Please design the front half of a weather vane's roof mount. It carries two of three feet and clamps the mast's foot.

Datum: the centre of the clamp joint, 79 mm above the roof plane; y points to the rear.
- The mast foot's flat disc meets you at y = -3. It bears on a ring of 26 mm inner and about 46 mm outer diameter.
- One M8 bolt along y comes from behind, reaches 12 mm past that face and pulls with 12.5 kN. The front should show no bolt.
- Feet at x = ±86.6, y = -50, each for one number 12 round-head wood screw (5.5 mm shank) on a 12 mm sealing washer.
- The mast must swing 45 degrees each way about the bolt. Its base collar is 34 mm across, 15 to 28 mm above the datum. In front of y = -3 the mast foot, collar included, is cut away to a radius of 24.5 mm about the bolt's axis, with a 1.5 mm corner at the disc; that is your room beside the disc.

In a gust any foot may be pulled or pushed with 290 N. Outdoors, unattended; 400 a year.

Two curved legs and a ball-shaped clamp make a casting, and at 400 a year a sand matchplate pays where a steel die does not. I use A356 as cast, with a yield of 85 MPa, and enamel it.

Both legs lie in one plane through the ball's centre, leaning about 33 degrees, so the mould parts along them. They are 18 mm thick: 290 N x 77 mm over 573 mm³ gives 39 MPa at the root. A 5 mm blend leads into the ball.

The ball has a radius of 23 mm and is milled flat at y = -3. That leaves 20 mm of depth for a blind hole, drilled 17.5 and tapped 15.6 deep. The bolt's 12 mm fit with room to spare, and the front stays closed.

The legs leave the ball below its centre, out of the mast collar's way. Their knobs are milled to soles 22 mm across, with 6 mm screw holes and flat 14 mm seats.

The part in FreeCAD (millimetres):

```python
"""Front bracket."""

from math import atan, cos, degrees, radians, sin, tan
import FreeCAD as App
import Part
from FreeCAD import Vector

STOCK = 2  # on faces that are milled
CLUTCH_Z = 79
BALL_R = 23
FOOT_CIRCLE_R = 100
LEG_ANGLE = 120
FOOT_R, FOOT_Z = 11.5, 3  # the knobs are milled underneath to soles 22 across, which bear on the roof
ROOF_HOLE_D, ROOF_SEAT_D, ROOF_SEAT_Z = 6, 14, 12  # for number 12 round-head wood screws on sealing washers
FOOT_DROP = CLUTCH_Z - FOOT_Z
FOOT_X, FOOT_Y = FOOT_CIRCLE_R * sin(radians(LEG_ANGLE)), FOOT_CIRCLE_R * cos(radians(LEG_ANGLE))
LEG = [(4, -11), (35, -16), (54, -46), (73, -54), (FOOT_CIRCLE_R, -FOOT_DROP)]  # reach and height from the ball's centre
LEG_D, LEG_BENDS, LEG_BLEND = 18, (24, 12, 45), 5  # radii of hip, knee and shin, and of the blend into the ball
FRONT_FACE_Y = -3  # the front slice is the thicker, for its blind thread
BOLT_D = 8
BOLT_CORE_D, BOLT_THREAD_L, BOLT_DRILL_L = 6.8, 15.6, 17.5  # drilled with a flat floor; the bolt enters 12
FRONT_LEAN = degrees(atan(-FOOT_Y / FOOT_DROP))  # the front legs lie in one plane through the ball's centre


def roof_holes():
    """Up from the soles: the screws' holes and the flat seats of their heads."""
    feet = [(FOOT_X, FOOT_Y), (-FOOT_X, FOOT_Y)]
    holes = [Part.makeCylinder(ROOF_HOLE_D / 2, ROOF_SEAT_Z, Vector(x, y, -CLUTCH_Z)) for x, y in feet]
    seats = [Part.makeCylinder(ROOF_SEAT_D / 2, LEG_D, Vector(x, y, ROOF_SEAT_Z - CLUTCH_Z)) for x, y in feet]
    return holes[0].multiFuse(holes[1:] + seats)


def leg(points):
    """A round bar along the points, bent at the inner ones."""
    points = [Vector(x, y, 0) for x, y in points]
    path = []
    last = points[0]
    for before, corner, after, radius in zip(points, points[1:], points[2:], LEG_BENDS):
        back, ahead = (before - corner).normalize(), (after - corner).normalize()
        half_angle = back.getAngle(ahead) / 2
        reach = radius / tan(half_angle)
        start, end = corner + back * reach, corner + ahead * reach
        middle = corner + (back + ahead).normalize() * (radius / sin(half_angle) - radius)
        path.append(Part.LineSegment(last, start).toShape())
        path.append(Part.Arc(start, middle, end).toShape())
        last = end
    path.append(Part.LineSegment(last, points[-1]).toShape())
    section = Part.Circle(points[0], points[1] - points[0], LEG_D / 2)
    section.XAxis = Vector(0, 0, 1)
    return Part.Wire(path).makePipeShell([Part.Wire([section.toShape()])], True, False)


def bracket(points, sides):
    """The ball with a leg to each of the sides, lying in the parting plane."""
    half = Part.makeSphere(BALL_R).rotated(Vector(0, 0, 0), Vector(0, 0, 1), 90)
    for side in sides:
        half = half.fuse(leg([(side * x, y) for x, y in points])).removeSplitter()
    blended = [
        e
        for e in half.Edges
        if not e.Degenerated
        and isinstance(e.Curve, Part.BSplineCurve)
        and abs(e.valueAt((e.FirstParameter + e.LastParameter) / 2).Length - BALL_R) < 0.01
    ]
    half = half.makeFillet(LEG_BLEND, blended)
    for side in sides:
        foot = Part.makeSphere(FOOT_R).rotated(Vector(0, 0, 0), Vector(0, 0, 1), 90 - 90 * side)
        half = half.fuse(foot.translated(Vector(side * points[-1][0], points[-1][1], 0)))
    return half


def cast_front_bracket(stock=STOCK):
    points = [(r * FOOT_X / FOOT_CIRCLE_R, z / cos(radians(FRONT_LEAN))) for r, z in LEG]
    behind = Part.makeBox(
        4 * FOOT_CIRCLE_R,
        FOOT_CIRCLE_R,
        4 * FOOT_CIRCLE_R,
        Vector(-2 * FOOT_CIRCLE_R, FRONT_FACE_Y + stock, -2 * FOOT_CIRCLE_R),
    )
    return bracket(points, (1, -1)).rotated(Vector(0, 0, 0), Vector(1, 0, 0), 90 - FRONT_LEAN).cut(behind)


below = Part.makeBox(
    4 * FOOT_CIRCLE_R,
    4 * FOOT_CIRCLE_R,
    FOOT_CIRCLE_R,
    Vector(-2 * FOOT_CIRCLE_R, -2 * FOOT_CIRCLE_R, -CLUTCH_Z - FOOT_CIRCLE_R),
)
clutch_face = Vector(0, FRONT_FACE_Y, 0)

front = (
    cast_front_bracket(stock=0)
    .cut(below)
    .cut(Part.makeCylinder(BOLT_CORE_D / 2, BOLT_DRILL_L, clutch_face, Vector(0, -1, 0)))
    .cut(Part.makeCylinder(BOLT_D / 2, BOLT_THREAD_L, clutch_face, Vector(0, -1, 0)))
    .cut(roof_holes())
)

result = front
Part.show(result)
```
